A blade cuts a hanging sheet of sticky rice, 185 mm wide, by pushing it forward against a fixed edge. This part is that edge. Places: x from the middle, y from the machine's front, z above the counter, in mm.

- Edge at y 300. The blade's underside passes at z 177 and must clear it by about 0.5.
- Two guide blocks, 188 apart, have front faces at y 292. In each sits an M4 thumb screw at x ±116, z 182.5, pointing forward.
- The part must come off for washing without taking the screws out, and return to the same height.
- A roller turns above, its surface down to z 188.5 between the blocks.
- A guard's edge stands in front at y 288.5.
- Push on the edge: up to 55 N, forward, spread over the width
- Made 1,000 times a year

The part needs a straight edge, some stiffness and two hooks, all of which a bent strip gives. It is 1.5 mm stainless, laser-cut, bent to an L and coated non-stick so that rice doesn't build up.

The level leg is 187 mm long, fits between the blocks and ends at y 300. Its top lies at z 176.5, 0.5 mm under the blade.

The upright leg lies on the blocks' front faces and runs out to both screws. Its slots are open below. With the roller above taken out, loosen the screws and the bar lifts off; hung back, the slots' closed ends rest on the screws and set the height again. The top edge at z 187.5 stays 1 mm under the roller.

The weak spot is the upright just outside the level leg: 27.5 N × 22.5 mm over 3.4 mm³ gives about 180 MPa at the full 55 N, not far under 304's yield.

The model, in CadQuery:

```python
"""Ledger bar. The fixed edge that the blade shears the sheet against; it hangs on two thumb screws, where the ends of its slots set the gap, and lifts off them."""

import cadquery as cq

BAY = 129  # half the width between the cheeks
SIDES = (-1, 1)

SHEET_T = 1.5
BLADE_Z = 177
GUIDE_AT = (345, 179)
GUIDE = (35, 106, 18)
LEDGER_Y, LEDGER_EDGE, LEDGER_GAP, LEDGER_SCREW = GUIDE_AT[0] - GUIDE[1] / 2, 300, 0.5, (116, 182.5)  # the blade passes 3 over this edge

(x, z), top, half = LEDGER_SCREW, BLADE_Z - LEDGER_GAP, BAY - GUIDE[0] - 0.5

# bent sheet: inner radius SHEET_T, outer radius twice that
angle = (
    cq.Workplane("YZ")
    .moveTo(LEDGER_EDGE, top)
    .lineTo(LEDGER_Y + SHEET_T, top)
    .tangentArcPoint((LEDGER_Y, top + SHEET_T), relative=False)
    .lineTo(LEDGER_Y, z)
    .lineTo(LEDGER_Y - SHEET_T, z)
    .lineTo(LEDGER_Y - SHEET_T, top + SHEET_T)
    .tangentArcPoint((LEDGER_Y + SHEET_T, top - SHEET_T), relative=False)
    .lineTo(LEDGER_EDGE, top - SHEET_T)
    .close()
    .extrude(half, both=True)
)

panel = (
    cq.Workplane("XZ", origin=(0, LEDGER_Y, 0))
    .center(0, z + 0.5)
    .rect(2 * (x + 7), 9)
    .extrude(SHEET_T)
    .edges("|Y")
    .fillet(2)
)

# slots for the thumb screws, open at the bottom
slots = (
    cq.Workplane("XZ", origin=(0, LEDGER_Y, 0))
    .pushPoints([(s * x, z - 4.05) for s in SIDES])
    .slot2D(7.9 + 4.3, 4.3, 90)
    .extrude(SHEET_T)
)

result = angle.union(panel).cut(slots)
```
